Metal feet slide on a table, so a small walking robot needs grip under each foot, at toe and heel.

The foot's underside is a flat plate 78 mm wide and 148 mm long. Its sides are bent upward, starting 36 mm from the centre line. From 64 mm ahead of and behind the middle, the outline tapers to 39 mm wide at the ends. An opening in the plate reaches up to 25.5 mm from the middle and must stay uncovered; only two slots in its edge, 1.5 mm wide and 1.5 mm deep, may be overlapped. The plate also has four 3 mm holes, 30 mm either side of the centre line and 63 mm ahead of and behind the middle; nothing is fastened there, so they may be covered.

The foot bears up to 16 N. Height under the foot adds to the leg, so keep the layer thin. Floors are dry and indoors. The layer must be replaceable by the user without screws. Need: 4,000 a year, ideally in one shape.

Grip and easy replacement point to a stick-on rubber pad, die cut from 1 mm sheet. A knife die is cheap, and a flat outline is all it has to cut.

I make the pad symmetrical about the foot's centre line and place it at the toe or, turned half round, at the heel. One shape then fits both ends of both feet.

It starts 26.5 mm from the middle, 1 mm past the opening's edge, and runs 47.5 mm to the tip, where it narrows to 39 mm with the plate. It is 75 mm wide: 1.5 mm past the start of each side bend, where the metal has risen only 0.4 mm. That keeps the standing width close to the full foot.

Each pad has about 3,360 mm², so 16 N on two pads is only 0.0024 MPa, and 1 mm hardly compresses. The bare middle leaves the foot standing on its two ends.

CAD program (OpenSCAD, mm):

```openscad
// Sole pad.

$fn = 96;

SOLE_SHEET = 1.5;  // thickness of the foot's plate
SOLE_BEND = 2 * SOLE_SHEET;
SOLE_HALF_W = 39;
SOLE_HALF_L = 74;
SOLE_TOE = 19.5;
SOLE_CORNER = 64;
PAD_THICK = 1;
PAD_START = 26.5;

// Corners on one side of the y axis, followed by their mirror images.
function both_sides(points) = concat(
    points,
    [for (i = [len(points) - 1 : -1 : 0]) if (points[i][0] != 0) [-points[i][0], points[i][1]]]
);

SOLE_FLAT = SOLE_HALF_W - SOLE_BEND;

module pad() {
    translate([0, 0, -PAD_THICK])
        linear_extrude(height = PAD_THICK)
            polygon(both_sides([
                [SOLE_FLAT + SOLE_SHEET, PAD_START],
                [SOLE_FLAT + SOLE_SHEET, SOLE_CORNER - 1],
                [SOLE_TOE, SOLE_HALF_L]
            ]));
}

pad();
```
